Three of these squeeze a soft tube, 4 mm outside and 2 mm bore, against a round track of 13.89 mm radius, and so pump dosing liquid. Each is driven by friction from a 2.98 mm steel spindle on the track's axis, against which the tube presses it with about 20 N; under that force track and spindle part by 0.2 mm. Nylon pins, 5 mm in diameter at the root and 4.82 mm at the tip, 120° apart at 6.96 mm radius, keep the rollers spaced and must not take the tube's force. Endwise there is 8.5 mm between a fixed plate and the collar on the pin. The set is pushed endwise into the track with the tube already lying there. A roller spins at about 730 rpm on its pin and can reach 100 °C for minutes. The yearly number is 180,000.

The diameter follows from closing the tube. Its two walls make 2 mm; 13.89 + 0.2 - 1.49 - 11 leaves 1.6 mm, a squeeze of a fifth. At 11 mm, neighbouring rollers still clear each other by about 1 mm.

Acetal is hard and smooth, gives enough friction on dry steel, and runs well on nylon. The bore is 5.6 mm at the bevelled end and narrows by its draft to 5.43 mm at the cone, which sits at the pin's root. It has 0.39 mm of radial play on the pin at the first and 0.22 mm at the second, so the roller settles on the spindle and the pin only guides it.

Length is 8.1 mm, which leaves 0.4 mm endwise. The end that enters the track first has a 1 mm long cone, 0.7 mm deep, to wedge the tube flat; the other has a small 0.3 mm bevel. The mould parts at the cone, so no seam crosses the running face.

The part in OpenSCAD (millimetres):

```openscad
// Roller.

$fn = 96;

DRAFT = 0.6;
LEAN = tan(DRAFT);
ROLLER_D = 11;
ROLLER_L = 8.1;
ROLLER_BORE = 5.6;  // loose on its pin, so that it bears on the spindle
ROLLER_EDGE = 0.3;
LEAD = 1;  // cones on the rollers and at the track's mouth wedge the tube flat

r = ROLLER_D / 2;

module roller() {
    rotate_extrude()
        polygon([
            [ROLLER_BORE / 2, 0],
            [r - ROLLER_EDGE, 0],
            [r, ROLLER_EDGE],
            [r, ROLLER_L - LEAD],
            [r - 0.7, ROLLER_L],
            [ROLLER_BORE / 2 - ROLLER_L * LEAN, ROLLER_L],
        ]);
}

roller();
```
